- Holds the foot and calf of a patient who can't hold the leg; 12 kg, 118 N, moving at up to 64 rpm.
- Datum: pedal axis, middle of the foot; x toward the heel, z up.
- Metal spine: 30 wide, under the sole at z = 14.2 and behind the calf, which starts at x = 106 and leans 12 degrees toward the heel. Rivets of 4 mm at x = -12 and 72, and 115 and 240 up the calf.
- Straps: riveted under the sole at x = -55, y = ±25, and on both sides at x = 48, z = 46. Two more wrap the calf from behind.
- A 5 mm foam lining lies inside; the leg rests on it, so nothing hard may stand up beneath.
- Space inside the lining: 100 wide at the ball of the foot, 120 at the top of the calf, 290 up.
- The crank, with its cap, passes 65 to one side of the foot's middle.
- 4,000 a year.

Foot and calf have to keep their angle, so one open trough holds both. It is injection moulded in ABS with a wall of 2.5; the spine behind it takes the bending.

The mould opens along the line that halves the angle between foot and calf, 39 degrees from the sole's normal. With 3 degrees of draft on the sides, one core then leaves both at once, without slides.

Outside, the trough is 116 wide at the ball and, across its rim, 136 at the top of the calf. Less wall and foam, that leaves 101 and 121. The draft widens the foot's rim to about 59 from the middle, so the crank passes with 6 mm to spare, or between 4 and 5 at the toe strap. The toe end is open, for longer feet. The heel corner is cut off, and the rim dips at the ankle.

The rivet holes point several ways, so they are drilled in a jig after moulding. Six are countersunk 1.5 deep, since the leg lies on those heads. The two at the instep are plain.

The model, in build123d:

```python
"""Brace shell."""

import functools
import math
from build123d import *

CUT = Mode.SUBTRACT


def sin(degrees):
    return math.sin(math.radians(degrees))


def cos(degrees):
    return math.cos(math.radians(degrees))


def tan(degrees):
    return math.tan(math.radians(degrees))


PEDAL_H = 20.4
SPINE_T = 4
SOLE_Z = PEDAL_H / 2 + SPINE_T
HEEL_X, CALF_LEAN, HEEL_CUT = 106, 12, 11
BRACE_T = 2.5
STRAP_T = 1.5
BRACE_DRAFT = 3
BRACE_FLAT = 12
FOOT_HALF, FOOT_R, TOE_R, ARCH_HALF, HEEL_HALF, BALL_X, ARCH_X, TOE_BREAK, TOE_DROOP = 58, 25, 46, 52, 47, -35, 0, -75, 10
ANKLE, CALF = (90, 52), (300, 69)  # height above the heel, half width
BRACE_EDGE = [  # the rim seen from the side: x, z, corner radius
    (-124, -8, 0), (-121, 14, 10), (-104, 26, 30), (-93, 53, 7), (0, 62, 60), (31, 71, 20), (58, 54, 40), (98, 24, 1.5),
    (86, 58, 40), (65, 95, 30), (51, 165, 200), (60, 298, 28), (178, 287, 0),
]
SOLE_RIVETS, CALF_RIVETS, RIVET_D, RIVET_HOLE, RIVET_HEAD = (-12, 72), (115, 240), 4, 4.1, 7
TOE_RIVET, INSTEP_RIVET = 8, 24  # from the strap's end
NARROW_W = 40
TOE_STRAP_X, TOE_STRAP_TOP = -75, 84
INSTEP_AT, INSTEP_LEAN, INSTEP_L = (56, 38), 46, 92
STRAP_TAIL = 24
HOOK_PILE = 0.4


def outline(points, plane=Plane.XY):
    """A flat face through corners (x, y) or (x, y, radius)."""
    face = Face(Wire.make_polygon([p[:2] for p in points]))
    for p in points:
        if len(p) > 2 and p[2]:
            face = face.fillet_2d(p[2], [min(face.vertices(), key=lambda v: math.dist((v.X, v.Y), p[:2]))])
    return plane.location * face


def lathe(*points):
    """Half a section (radius, z), to be revolved about Z."""
    return outline(points, Plane.XZ)


def peg(x, y, z0, z1, d0, d1=None):
    """A round boss or pin along Z, d0 across at z0 and d1 at z1."""
    return Pos(x, y, 0) * Solid.revolve(lathe((0, z0), (d0 / 2, z0), ((d1 or d0) / 2, z1), (0, z1)), 360, Axis.Z)


def belt(rolls, first, last, thickness, lead=4, tail=None):
    """The path of a strap drawn anticlockwise round rolls (x, y, radius), from heading first to heading last."""
    headings, runs = [first], [lead]
    for (x0, y0, r0), (x1, y1, r1) in zip(rolls, rolls[1:]):
        apart = math.dist((x0, y0), (x1, y1))
        heading = math.degrees(math.atan2(y1 - y0, x1 - x0) - math.asin((r1 - r0) / apart))
        headings.append(headings[-1] + (heading - headings[-1]) % 360)
        runs.append(math.sqrt(apart**2 - (r1 - r0) ** 2))
    headings.append(headings[-1] + (last - headings[-1]) % 360)
    x, y, r = rolls[0]
    start = (x + (r + thickness / 2) * sin(first) - lead * cos(first), y - (r + thickness / 2) * cos(first) - lead * sin(first))
    return start, first, [(run, b - a, roll[2]) for run, a, b, roll in zip(runs, headings, headings[1:], rolls)] + [(tail or lead, 0, 0)]


BRACE_TILT = 45 - CALF_LEAN / 2
BRACE_PULL = Vector(-sin(BRACE_TILT), 0, cos(BRACE_TILT))  # halves the angle between foot and calf
CALF_FRAME = Plane((HEEL_X, 0, SOLE_Z), (0, 1, 0), (sin(CALF_LEAN), 0, cos(CALF_LEAN)))  # z up the calf, y toward the shin


def trough_section(at, way, half, radius, depth, wall):
    """A U that stands on at and opens along way, wall inside the brace's outer face."""
    r, flat = radius - wall, half - radius
    grip = 4 / 3 * tan((90 - BRACE_DRAFT) / 4) * r
    top = (flat + r * cos(BRACE_DRAFT), radius - r * sin(BRACE_DRAFT))
    corner = [(flat, wall), (flat + grip, wall), (top[0] - grip * sin(BRACE_DRAFT), top[1] - grip * cos(BRACE_DRAFT)), top]
    rim = (top[0] + (depth - top[1]) * tan(BRACE_DRAFT), depth)
    point = lambda p, s: at + way * p[1] + Vector(0, s * p[0], 0)
    return Wire([
        Edge.make_line(point(corner[0], -1), point(corner[0], 1)), Edge.make_bezier(*(point(p, 1) for p in corner)), Edge.make_line(point(top, 1), point(rim, 1)),
        Edge.make_line(point(rim, 1), point(rim, -1)), Edge.make_line(point(rim, -1), point(top, -1)), Edge.make_bezier(*(point(p, -1) for p in corner[::-1]))])


@functools.cache
def trough(wall):
    """Foot and calf as one solid, wall inside the brace's outer face."""
    up, shin, mitre = Vector(0, 0, 1), CALF_FRAME.y_dir, BRACE_PULL / BRACE_PULL.Z
    calf, more = lambda height: CALF_FRAME.origin + CALF_FRAME.z_dir * height, wall / 5
    rows = [
        (Vector(-135, 0, SOLE_Z - TOE_DROOP * 1.2), up, FOOT_HALF, TOE_R, 80), (Vector(TOE_BREAK, 0, SOLE_Z), up, FOOT_HALF, FOOT_R, 80),
        (Vector(BALL_X, 0, SOLE_Z), up, FOOT_HALF, FOOT_R, 80), (Vector(ARCH_X, 0, SOLE_Z), up, ARCH_HALF, FOOT_R, 80),
        (Vector(HEEL_X - HEEL_CUT, 0, SOLE_Z), mitre, HEEL_HALF, FOOT_R, 70),
        (calf(HEEL_CUT), mitre, HEEL_HALF, FOOT_R, 70), (calf(ANKLE[0]), shin, ANKLE[1], ANKLE[1] - BRACE_FLAT, 100),
        (calf(CALF[0]), shin, CALF[1], CALF[1] - BRACE_FLAT, 125)]
    return Solid.make_loft([trough_section(at, way, half, radius, depth + more, wall) for at, way, half, radius, depth in rows], ruled=True)


def brace_trim(beyond=()):
    """All that lies under the brace's rim."""
    closing = beyond or [(BRACE_EDGE[-1][0], -20), (BRACE_EDGE[0][0], -20)]
    return Solid.extrude(outline(BRACE_EDGE + list(closing), Plane.XZ.offset(200)), (0, 400, 0))


SOLE_PLACES = [Pos(x, 0, SOLE_Z + BRACE_T) for x in SOLE_RIVETS]
CALF_PLACES = [CALF_FRAME.location * Pos(0, BRACE_T, height) * Rot(-90, 0, 0) for height in CALF_RIVETS]


def rivet_holes(places):
    return [place * peg(0, 0, -12, 1, RIVET_HOLE) for place in places]


def over_the_leg(half, radius, rim, top, crown):
    """Rolls for a strap: the trough's corner, its rim and the limb's crown, on the +x side."""
    edge = half + (rim - radius) * tan(BRACE_DRAFT)
    return (half - radius, radius, radius), (edge - 5.9, rim, 6), (0, top - crown, crown)


def lapped(roll):
    return (*roll[:2], roll[2] + STRAP_T + HOOK_PILE)


def toe_strap_path(upper):
    """From its rivet under the sole across the foot; the loop half lies on the hook half, which comes from the other side."""
    corner, edge, crown = over_the_leg(FOOT_HALF, FOOT_R, 46, TOE_STRAP_TOP - SOLE_Z - STRAP_T, 50)
    return belt([corner, edge, lapped(crown) if upper else crown], 0, 196 if upper else 205, STRAP_T, 2 * TOE_RIVET, STRAP_TAIL + 10)


def instep_strap_path(upper):
    edge, crown = (HEEL_HALF - 0.8, 56, 6), (0, INSTEP_L - 44, 44)
    return belt([edge, lapped(crown) if upper else crown], 86, 218 if upper else 232, STRAP_T, 68, STRAP_TAIL)


def strap_rivet(path, along):
    """The rivet in a foot strap's first straight; its origin lies on the shell's inner face."""
    return Pos(*path[0], NARROW_W / 2) * Rot(0, 0, path[1]) * Pos(along, STRAP_T / 2 + BRACE_T, 0) * Rot(-90, 0, 0)


def square_on_wall(place):
    """That place, moved along its axis on to the shell's inner face and set square on it."""
    at, normal = min(trough(BRACE_T).find_intersection_points(place.z_axis), key=lambda hit: (hit[0] - place.position).length)
    return Plane(at, z_dir=-normal).location


TOE_STRAP = Plane((TOE_STRAP_X, 0, SOLE_Z), (0, 1, 0), (1, 0, 0)).location
INSTEP_STRAP = Plane((INSTEP_AT[0], 0, INSTEP_AT[1]), (0, 1, 0), (cos(INSTEP_LEAN), 0, sin(INSTEP_LEAN))).location * Pos(0, 0, -NARROW_W / 2)
HOOK_SIDE = Pos(0, 0, NARROW_W) * Rot(0, 180, 0)
TOE_PLACES = [TOE_STRAP * side * strap_rivet(toe_strap_path(True), TOE_RIVET) for side in (Pos(), HOOK_SIDE)]
INSTEP_PLACES = [square_on_wall(INSTEP_STRAP * side * strap_rivet(instep_strap_path(True), INSTEP_RIVET)) for side in (Pos(), HOOK_SIDE)]
SUNK_PLACES = SOLE_PLACES + CALF_PLACES + TOE_PLACES  # the leg lies on these heads, so they are flush

with BuildPart() as shell:
    add(trough(0))
    add(brace_trim(), mode=Mode.INTERSECT)
    add(trough(BRACE_T), mode=CUT)
    add(rivet_holes(SUNK_PLACES + INSTEP_PLACES), mode=CUT)
    add([place * peg(0, 0, (RIVET_D - RIVET_HEAD) / 2, 0.5, RIVET_D, RIVET_HEAD + 1) for place in SUNK_PLACES], mode=CUT)

result = shell.part
```
